Propane at up to 25 bar gives off its heat in a freezer's condenser. Its path is built from U-shaped tubes that are pushed through the fins from one side and linked on the other.

- Two side sheets, 330 mm apart over their outer faces, have 8.1 mm holes 32 mm apart. The fins between them have 8 mm holes on the same centres.
- Both legs go through from the left, and are then expanded from inside to grip fins and sheets.
- On the right, link tubes of 6.35 mm outside diameter are brazed 10 mm deep into the open ends. That whole joint must lie outside the sheet.
- The tube has to carry heat from the gas to the fins.
- Surroundings: filtered room air.
- 24,000 a year.

Copper conducts heat well, is soft enough to expand into the fins and brazes readily to the link tubes. The tube is 8 mm with a 0.75 mm wall. At 25 bar the wall sees 2.5 x 6.5 / (2 x 0.75) = 11 MPa.

An 8 mm tube has no play in the fins' 8 mm holes, so the legs can't be pushed through them. The fins' designer is therefore asked to open those holes by 0.1 mm, to 8.1 mm like those in the sheets. Expanding the tube to 8.2 mm then grips both.

The 6.5 mm bore also settles the joint: a 6.35 mm link slides in with 0.15 mm to spare, which the braze fills, so no separate coupling is needed. But the expander enters through the open ends and widens them too. At 8.2 mm outside, the bore is about 6.75 mm and the link has 0.4 mm to spare, too much for the braze to fill reliably. So after expanding, the last 10 mm of each leg is squeezed back to a 6.5 mm bore over a pin.

The legs are 32 mm apart, as the holes are, so the bend is a plain half circle of 16 mm radius. That is two tube diameters, which bends without a wrinkle on ordinary tooling.

Each leg is straight for 350 mm: 330 mm across the sheets, 5 mm on the left so that the bend starts clear of the hole, and 15 mm on the right. With the link 10 mm deep, its end stops 5 mm outside the sheet.

The model, in CadQuery, shows the tube as it is pushed in, before expanding. Its bore is also the one that the ends are squeezed back to:

```python
"""Hairpin."""

import cadquery as cq

SUCTION = 8
TUBE_WALL = 0.75
ROW_PITCH = 32

d, radius, end = SUCTION, 16, -366  # diameter, bend radius, far end of the centreline
bore = d - 2 * TUBE_WALL  # before expanding; the ends are squeezed back to it

path = (
    cq.Workplane("XZ")
    .moveTo(0, 0)
    .lineTo(end + radius, 0)
    .threePointArc((end, ROW_PITCH / 2), (end + radius, ROW_PITCH))
    .lineTo(0, ROW_PITCH)
)

result = cq.Workplane("YZ").circle(d / 2).circle(bore / 2).sweep(path)
```
